Four of these uprights carry the upper frame of a sweeper, and with it the slides of its litter drawer.

Heights are from the top of the 40 mm wide chassis rail, sideways sizes from the rail's centreline.
- The upright stands on a 6 mm foot plate.
- A lengthwise tube, 25 mm wide, rests on it with its underside at 735 mm.
- Cross tubes meet its inner side at 320 mm and at either 612 or 722 mm.
- The plate that carries the drawer's slide is joined to its inner side, with its back 12.5 mm inboard.

With the full drawer pulled out, a rear upright takes 850 N downward and a front one 460 N upward. Both act at the slide, 28 mm inboard and 73 mm up. Spray reaches the frame. We need 800 a year, all alike.

A plain length of square tube is enough here, because everything that meets the upright is welded to a flat side or an end. The slide's plate lies 12.5 mm from the centreline, so a 25 mm tube touches it without packing, and it matches the width of the tube on top.

Two millimetres of wall are plenty. The load stands 28 mm off the axis: 850 N x 28 mm = 24 N m, which is 20 MPa on a section modulus of about 1,200 mm³. The direct load adds 5 MPa. Over its full height, elastic buckling would take about 60 kN.

The length is 735 - 6 = 729 mm. S235 tube is sawn square at both ends, with no holes, so one stop on the saw makes all 800 and none has a hand or a right way up. The post is powder coated once the frame is welded.

The model, in build123d:

```python
"""Post. It stands along z from its lower end at z = 0, which lies on the foot plate, 6 mm above the rail's top."""

import math
from build123d import *

POST = (25, 25, 2)
RAIL_TOP = 330
FOOT_T = 6
POST_TOP = 1065
CUT = Mode.SUBTRACT


def rect(u0, u1, v0, v1, r=0):
    return [(u0, v0, r), (u1, v0, r), (u1, v1, r), (u0, v1, r)]


def centred(w, h, r=0, at=(0, 0)):
    return rect(at[0] - w / 2, at[0] + w / 2, at[1] - h / 2, at[1] + h / 2, r)


def outline(corners):
    """The face inside a polygon whose corners are rounded."""
    points, marks, edges = [Vector(*c[:2]) for c in corners], [], []
    for k, (p, corner) in enumerate(zip(points, corners)):
        r = corner[2] if len(corner) > 2 else 0
        a, b = (points[k - 1] - p).normalized(), (points[(k + 1) % len(points)] - p).normalized()
        half = math.radians(a.get_angle(b)) / 2
        marks.append([p + a * r / math.tan(half), p + (a + b).normalized() * (r / math.sin(half) - r), p + b * r / math.tan(half)] if r else [p])
    for mark, following in zip(marks, marks[1:] + marks[:1]):
        if len(mark) == 3:
            edges.append(Edge.make_three_point_arc(*mark))
        if (following[0] - mark[-1]).length > 1e-6:
            edges.append(Edge.make_line(mark[-1], following[0]))
    return Face(Wire(edges))


def disc(d, at=(0, 0)):
    return Face(Wire.make_circle(d / 2, Plane((*at, 0))))


def pad(plane, sketch, amount, mode=Mode.ADD):
    """Extrudes an outline or a face from a plane."""
    extrude(plane * (outline(sketch) if isinstance(sketch, list) else sketch), amount, dir=plane.z_dir, mode=mode)


def bosses(plane, points, d, amount, mode=Mode.ADD):
    extrude([plane * disc(d, p) for p in points], amount, dir=plane.z_dir, mode=mode)


def holes(plane, points, d, depth):
    bosses(plane, points, d, depth, CUT)


def box_tube(plane, section, length):
    w, h, wall = section
    pad(plane, centred(w, h, 1.5 * wall), length)
    pad(plane, centred(w - 2 * wall, h - 2 * wall, 0.5 * wall), length, CUT)


section = POST
length = POST_TOP - RAIL_TOP - FOOT_T
drilled = ()

with BuildPart() as piece:
    box_tube(Plane.XY, section, length)
    for hole in drilled:
        holes(*hole)

result = piece.part
```
